A robot hand's thumb module is screwed and dowelled to a metal saddle. Its electrical contact block has to be held just beyond the module's end, where nothing else can carry it. This part does that from between module and saddle. The origin is midway between the module's two screws, with y along the module, away from the block.

- Module screws: M2.5 at (±3.5, 0).
- Dowels: 2.5 mm at (0, 0) and (1, 10.75). They locate the thumb on the saddle and take 380 N each, which this part must not share.
- Contact block: 12 mm wide, from y = −25.25 to −31.75, with M2 threads at (±3.5, −29.75). Its mounting face is level with the module's back.
- Five spring probes, near y = −26.5, press on the block square to its mounting face, and so push it against this part.
- 20 a year, for dry indoor use.

The block's mounting face is level with the module's back, so a flat strip lying on that back reaches it without a bend. I make it 13 mm wide and 47 mm long, from y = −32.75 to 14.25, which covers the block and both dowels.

It is 1.5 mm thick. The probes push the block away from the module, in the strip's flexible direction. At 1 N each, a usual force, and with the strip held only at the module's screws, 27 mm away, they bend it by 5 × 27³ / (3 × 70 000 × 13 × 1.5³ / 12) = 0.13 mm, or nearly 0.2 mm with the slot that weakens it at the screws, a small part of a probe's stroke. The slot is 9.9 mm long and leaves 3.1 mm of the width, so the stress there is 5 × 27 / (3.1 × 1.5² / 6) = 116 MPa, against a yield of about 190. The saddle backs part of that length, so the strip bends less.

The dowels must bear on module and saddle only. The second dowel's hole therefore has 0.1 mm of clearance all round. The first dowel lies between the two screws, and three separate holes there would leave webs under 1 mm. One slot, 2.9 mm wide and 9.9 mm long, takes all three and stands 0.2 mm clear of the dowel. The block's screws get 2.4 mm holes.

Laser-cut 5052 sheet suits 20 a year: one flat profile with rounded corners and no second operation but tumbling.

The model, in FreeCAD:

```python
"""Contact strip. Lies between the thumb and its saddle, and carries the thumb's contact block.
Here y counts from the thumb's knuckle, so the module's two screws lie at y = -36.25. The face on the saddle is z = 0."""

import FreeCAD as App
import Part
from FreeCAD import Vector

BASE_BOTTOM = -60.5
MOUNT_X, MOUNT_Z = 3.5, -36.25
THUMB_DOWELS = [(0, MOUNT_Z), (1, -25.5)]
THUMB_DOWEL_D = 2.5
BASE_BOARD_T = 1
CONTACTS, CONTACT_SCREW = (12, 5.3, 6.5), (3.5, -66)
CONTACT_END = BASE_BOTTOM - BASE_BOARD_T - CONTACTS[2]
STRIP_T = 1.5
Z = Vector(0, 0, 1)
CLEAR = {1.6: 1.8, 2: 2.2, 2.5: 2.7, 3: 3.4}


def disc(r, *centres):
    return [Part.makeCylinder(r, STRIP_T, Vector(x, y, 0)) for x, y in centres]


def panel(u0, v0, u1, v1, r):
    box = Part.makeBox(u1 - u0, v1 - v0, STRIP_T, Vector(u0, v0, 0))
    corners = [e for e in box.Edges if e.BoundBox.ZLength > STRIP_T / 2]
    return box.makeFillet(r, corners)


def slot(r, start, end):
    a, b = Vector(*start, 0), Vector(*end, 0)
    along = (b - a).normalize() * r
    side = Z.cross(along)
    wire = Part.Wire([
        Part.LineSegment(a + side, b + side).toShape(),
        Part.Arc(b + side, b + along, b - side).toShape(),
        Part.LineSegment(b - side, a - side).toShape(),
        Part.Arc(a - side, a - along, a + side).toShape(),
    ])
    return Part.Face(wire).extrude(Z * STRIP_T)


CONTACT_STRIP = (-6.5, CONTACT_END - 1, 6.5, THUMB_DOWELS[1][1] + 3.5)

holes = [slot(CLEAR[2.5] / 2 + 0.1, (MOUNT_X, MOUNT_Z), (-MOUNT_X, MOUNT_Z)),
         *disc(THUMB_DOWEL_D / 2 + 0.1, *THUMB_DOWELS),
         *disc(CLEAR[2] / 2 + 0.1, *((s * CONTACT_SCREW[0], CONTACT_SCREW[1]) for s in (1, -1)))]
strip = panel(*CONTACT_STRIP, 1.5)
for hole in holes:
    strip = strip.cut(hole)

result = strip.removeSplitter()
Part.show(result)
```
